Wrist leads on a welding robot join at plugs inside the elbow, behind a small screwed hatch. Grinding dust and spatter must stay out of the plugs.

- Seat on the casting: flat, 90 × 40 mm with 5 mm corners.
- Opening, centred in the seat: 64 × 26 mm with 4 mm corners, to be left free for hands and plugs.
- Four M4 screws pass through at ±39.5 and ±14 mm from the centre.
- The hatch is a thin flat sheet the size of the seat. It comes to rest 1.3 mm above the seat.
- It is opened for repairs and must seal again afterwards.
- 300 sets a year.

The hatch is thin sheet, so the seal has to be soft: a hard gasket would bow the sheet between its screws. Closed-cell EPDM foam yields easily, does not soak up liquid and springs back after the hatch has been opened.

Free thickness is 2 mm. In the 1.3 mm gap it is squeezed by 35%, enough to follow the cast seat's small errors without crushing the cells.

Nothing solid stops the hatch at 1.3 mm: screws driven tight would crush the foam and bow the sheet. On a new gasket each screw is therefore turned just once past first touch, which is 0.7 mm on an M4 thread, and thread locker holds it there. After a repair the screws get fresh locker and are turned until the foam's edge again measures 1.3 mm at each corner.

The gasket fills the seat and leaves the opening clear. That gives a sealing band 7 mm wide along the long sides and 13 mm at the ends. The wide ends hold the four 4.5 mm screw holes, with about 6 mm of foam between each hole and the opening. It is cut from sheet by laser, without a die.

The part in CadQuery (millimetres):

```python
"""Hatch gasket."""

import cadquery as cq

GASKET = 2  # foam gaskets, free
CLEARANCE = 4.5  # M4
HATCH_SIZE, HATCH_WINDOW, HATCH_SCREWS = (90, 40), (64, 26), (79, 28)  # to the wrist leads' connectors

window = (
    cq.Workplane("XY")
    .rect(*HATCH_WINDOW)
    .extrude(GASKET)
    .edges("|Z")
    .fillet(4)
)

result = (
    cq.Workplane("XY")
    .rect(*HATCH_SIZE)
    .extrude(GASKET)
    .edges("|Z")
    .fillet(5)
    .cut(window)
    .cut(cq.Workplane("XY").rarray(*HATCH_SCREWS, 2, 2).circle(CLEARANCE / 2).extrude(GASKET))
)
```
